A tape loader has three nested U-shaped sheets. The inner one, the shuttle, carries four pins that steer it: each passes through a sloping slot in the middle sheet and a bent slot in the outer one.

Going outward from the shuttle wall's outer face: 0.3 mm gap, 1 mm sheet, 0.3 mm gap, 1 mm sheet. The gaps are side play, so the shuttle can shift by both of them together. On one side of the loader a cast wall stands outside the outer sheet, 0.95 mm from it at the pins' lowest place. The shuttle's wall is 0.8 mm thick, and a cartridge slides along its inner face, which must stay flush. All slots are 3.2 mm wide and greased.

If the loader jams at motor stall, two pins may carry the load alone: the sloping slot, at 13 degrees, then presses on each with up to 110 N. Each drive needs four pins, so 80,000 a year.

The pin must stay in the outer slot even when the shuttle has moved 0.6 mm away from it. The four layers add up to 2.6 mm, and the pin stands out 2.8 mm. It is 3 mm across, with 0.2 mm play in the slots, and its end has a 0.2 mm chamfer for threading it through.

The cast wall sets this length. A 3.2 mm pin would reach the outer sheet's far face even with the shuttle shifted away. But with the shuttle shifted toward the wall, it would stand 0.6 + 0.6 = 1.2 mm out of the outer sheet, and strike the wall 1.2 - 0.95 = 0.25 mm before the play is used up. The 2.8 mm pin stands 0.2 + 0.6 = 0.8 mm out there, and clears the wall by 0.95 - 0.8 = 0.15 mm.

With the shuttle shifted away, the pin still reaches 2.8 - 1.6 - 0.6 = 0.6 mm into the outer sheet, 0.4 mm of that at its full 3 mm. In a jam it then presses on the slot's edge with 110 / (3 x 0.4) = 92 MPa, which the steel sheet carries.

A head on the inside would scrape the cartridge. Instead a 2.2 mm neck goes through the shuttle's wall and is staked into a countersink, flush with the inner face. The shoulder bears on the outer face.

In a jam, the outer slot can hold the pin against the sloping slot's 110 N. The centres of these two sheets are up to 1.6 mm apart, with the play all on one side: 110 x 1.6 / 1.05 = 168 MPa in the neck, which soft steel carries. C10C wire also suits the staking. At 80,000 a year the pin is cold-headed and nickel plated, with no cutting.

CAD program (OpenSCAD, mm):

```openscad
// Cam pin.

$fn = 96;

CART_W = 105.4;
SHUTTLE_T = 0.8;
LOADER_T = 1;
PLAY = 0.3;
SHUTTLE_HALF = CART_W / 2 + PLAY + SHUTTLE_T;  // half widths over the walls
CONVEYOR_HALF = SHUTTLE_HALF + PLAY + LOADER_T;
FRAME_HALF = CONVEYOR_HALF + PLAY + LOADER_T;
PIN_D = 3;
PIN_NECK = 2.2;

// A round piece from its (r, z) outline.
module turned(profile) {
    rotate_extrude() polygon(profile);
}

// A neck that is staked into the sheet's countersink, and a round that reaches through the frame's slot.
function pin_outline(half, sheet, proud = PLAY) =
    let (neck = PIN_NECK / 2, r = PIN_D / 2, length = FRAME_HALF - half + proud)
    [
        [0, -sheet],
        [r, -sheet],
        [neck, r - neck - sheet],
        [neck, 0],
        [r, 0],
        [r, length - 0.2],
        [r - 0.2, length],
        [0, length]
    ];

turned(pin_outline(SHUTTLE_HALF, SHUTTLE_T, 0.2));  // clears the cast wall with the shuttle shifted toward it
```
